A robot's elbow ends its swing against a polyurethane ring, and this part carries the ring. Measure from the mouth of its socket.
- Socket in the iron arm: Ø32, 90 deep. An M10 × 45 screw comes through the socket's floor from behind, with 26 of its length in the arm.
- Ring: 50 outside, 32 bore, 42 long, 90 Shore A. It sits against the mouth and must not slip off.
- Pads on the moving link strike the ring from the side, between 6 and 40 from the mouth. They must never touch bare steel before the ring is squeezed.
- A stalled drive presses with up to 97 kN.
- After an overrun at full speed the part may be bent, but the socket must survive and a new part must go in.
- Grinding dust.
- 1,200 a year.

The ring's bore and the socket are both 32 mm, so one plain shank of 31.96 mm serves both. The stalled drive acts about 23 mm from the mouth: 97 kN × 23 mm = 2,230 N m. On a 32 mm section that gives 693 MPa, which quenched and tempered 42CrMo4 just carries without yielding. In a harder crash this pin bends first, which is what protects the arm.

It is turned from bar that is already heat-treated, then blackened.

The shank is 132 mm long: 90 in the socket and 42 under the ring. A head 4 mm thick and 37 mm across keeps the ring on. It stands only 2.5 mm proud of the shank, while the ring's wall is 9 mm, so the pads meet rubber first.

An M10 thread, 22 mm deep in the inner end, takes the screw that draws the pin to the socket's floor. Undoing that screw frees a bent pin.

The model, in CadQuery:

```python
"""Elbow stop pin. z = 0 is its inner end, at the socket's floor; the socket's mouth is at z = 90, and the head lies beyond it."""

import math
import cadquery as cq

PITCH = {10: 1.5}
TAP_DRILL = {10: 8.5}
LEAD_IN = 0.5
SLIP = 0.04

ELBOW_BUFFER = (50, 32, 42)
ELBOW_SOCKET = 90


def tapped(size, length, grip):
    pitch = PITCH[size]
    thread = math.ceil(length - grip + 1.5 * pitch)
    depth = math.ceil(thread + 2 * pitch)
    drilled = cq.Workplane("XY").circle(TAP_DRILL[size] / 2).extrude(depth)
    return drilled.union(cq.Workplane("XY").circle(size / 2).extrude(thread))


def stop_pin(buffer, socket):
    """A screw draws it to the bottom of its socket; its head keeps the buffer on, and is smaller than the buffer when that is squeezed."""
    _, d, length = buffer
    shank = cq.Workplane("XY").circle((d - SLIP) / 2).extrude(socket + length).faces("<Z").chamfer(LEAD_IN)
    head = (
        cq.Workplane("XY")
        .workplane(offset=socket + length)
        .circle((d + 5) / 2)
        .extrude(4)
        .edges("%CIRCLE")
        .chamfer(LEAD_IN)
    )
    return shank.union(head)


ELBOW_PIN = stop_pin(ELBOW_BUFFER, ELBOW_SOCKET)
STOP_PIN_THREAD = tapped(10, 45, 26)

result = ELBOW_PIN.cut(STOP_PIN_THREAD)
```
